- Backbone of an aircraft's inverted-V tail, from one tail tube to the other.
- Datum: middle of the flat top. Corners are 98.7 mm either side; from each, a leg runs 443 mm down at 43.5° to a tube's axis.
- Room between the skins: 14.1 mm deep at the top, growing to 16.3 at the tubes.
- A pod on each tube has a pocket 14.2 mm deep, from 434 to 450 mm down the leg. A servo lead about 4 mm thick crosses the spar in there.
- Leading-edge strips stand on the spar with 6 mm feet: 60, 180, 300 and 420 mm down each leg, and 60 mm either side of the datum.
- Air load: 30 N on each side.
- It is bonded in. 200 a year.

The corners are where a tail like this would break, so I want no joint there. One flat arch, laser-cut from 2 mm 7075, runs from pod to pod. It wastes some sheet but needs no bending, welding or jig.

It fills the room between the skins, less glue: 13.9 mm deep at the top and 16 at the pods. Slots of 24 × 6 mm, fourteen a side, take out metal near the middle of the depth, where bending hardly uses it. Taken as a plain beam 840 mm long under 60 N, the bending is 6.3 N m. On the slotted section's 59 mm³ that is 107 MPa, far below yield.

The slots repeat every 30 mm and leave solid lands between them, so the strips' feet always meet metal. Each end is a 14 mm tenon for the pocket, forked by a 5 mm slot that passes over the servo lead.

CAD program (build123d, mm):

```python
"""Tail spar. One arch from pod to pod. Each tenon is forked, and passes over the servo's lead.

z is up. The origin lies 364.9 below the middle of the flat top, which is called the bridge here."""

import math
from bisect import bisect
from build123d import *

TAIL_WALL = 0.5
BOND = 0.15
TAIL_HALF = 0.048
TE_TRIM = 4  # the aerofoil's feather edge is trimmed back so far
BOOM_X = 420
TUBE_Z = 60
TAIL_SLOPE, TAIL_PANEL, TAIL_TE = 43.5, 443, 1388
TAIL_LE = (1227, 1211)  # at the bridge, at the pod
POD_SEAT = 9
TAIL_SPAR_Y, TAIL_SPAR_SHEET, TAIL_SPAR_DEPTH, SPAR_SLOT, SPAR_PITCH = 1261, 2, 14, (24, 6), 30
BRIDGE_X = BOOM_X - TAIL_PANEL * math.cos(math.radians(TAIL_SLOPE))
BRIDGE_Z = TUBE_Z + TAIL_PANEL * math.sin(math.radians(TAIL_SLOPE))
CUT = Mode.SUBTRACT


def along(table, u):
    """A table's row at u, on curves that pass through its rows and never overshoot them."""
    k = min(max(bisect([row[0] for row in table], u) - 1, 0), len(table) - 2)
    h = table[k + 1][0] - table[k][0]
    t = (u - table[k][0]) / h

    def slope(i, c):
        (p, a), (q, b) = [((table[j + 1][c] - table[j][c]) / (table[j + 1][0] - table[j][0]), table[j + 1][0] - table[j][0])
                          for j in (max(i - 1, 0), min(i, len(table) - 2))]
        return 3 * (a + b) / ((a + 2 * b) / p + (2 * a + b) / q) if p * q > 0 else 0

    return [(1 + 2 * t) * (1 - t) ** 2 * table[k][c] + t * (1 - t) ** 2 * h * slope(k, c) + t * t * (3 - 2 * t) * table[k + 1][c]
            + t * t * (t - 1) * h * slope(k + 1, c) for c in range(1, len(table[0]))]


def foil(lead, trail, ratio, inset=0.0, end=math.inf, least=0.0, count=16):
    """One side of a four-digit aerofoil as (y, height) from the nose aft; it stops at end, or where it is least high."""
    chord = trail + TE_TRIM - lead
    blunt = max(1, inset / (2 * ratio ** 2 * chord))
    rise = lambda u: ratio * chord * (2.969 * u - 1.26 * u ** 2 - 3.516 * u ** 4 + 2.843 * u ** 6 - 1.036 * u ** 8)

    def at(u):
        dy, dz = 2 * u * chord, blunt * (rise(u + 1e-5) - rise(u)) / 1e-5
        return lead + chord * u * u + inset * dz / math.hypot(dy, dz), rise(u) - inset * dy / math.hypot(dy, dz)

    a, b = 0.55, 1.0
    for _ in range(45):
        y, z = at(u := (a + b) / 2)
        a, b = (u, b) if z > least and y < end else (a, u)
    return [at(a * (k / count) ** 1.25) for k in range(count + 1)]


def foil_height(chord, ratio, inset, y):
    return along(foil(*chord, ratio, inset, count=40), y)[0]


def tail_chord(x):
    return TAIL_LE[0] + (TAIL_LE[1] - TAIL_LE[0]) * x / TAIL_PANEL, TAIL_TE


PANEL = Pos(BRIDGE_X, 0, BRIDGE_Z) * Rot(0, TAIL_SLOPE, 0)

def depth(x):
    return foil_height(tail_chord(x), TAIL_HALF, TAIL_WALL + BOND, TAIL_SPAR_Y - TAIL_SPAR_SHEET / 2)

def on_leg(x, z=0.0):
    p = (PANEL * Pos(x, 0, z)).position
    return p.X, p.Z

mitre = depth(0) * math.tan(math.radians(TAIL_SLOPE / 2))
root = TAIL_PANEL - POD_SEAT - 0.5
side = [(mitre, -depth(0)), (root, -depth(root)), (root, -TAIL_SPAR_DEPTH / 2), (TAIL_PANEL + 7, -TAIL_SPAR_DEPTH / 2)]
side += [(x, -z) for x, z in side[:0:-1]] + [(-mitre, depth(0))]
with BuildPart() as spar:
    with BuildSketch(Plane.XZ):
        Polygon((0, BRIDGE_Z - depth(0)), *(on_leg(x, z) for x, z in side), (0, BRIDGE_Z + depth(0)), align=None)
        with Locations(*(((k + 0.5) * SPAR_PITCH, BRIDGE_Z) for k in range(2))):
            SlotOverall(*SPAR_SLOT, mode=CUT)
        with Locations(*(on_leg((k + 0.5) * SPAR_PITCH) for k in range(1, 13))):
            SlotOverall(*SPAR_SLOT, rotation=-TAIL_SLOPE, mode=CUT)
        with Locations(on_leg(TAIL_PANEL + 5)):
            SlotCenterToCenter(10, 5, rotation=-TAIL_SLOPE, mode=CUT)
        mirror(about=Plane.YZ)
    extrude(amount=TAIL_SPAR_SHEET / 2, both=True)

result = spar.part
```
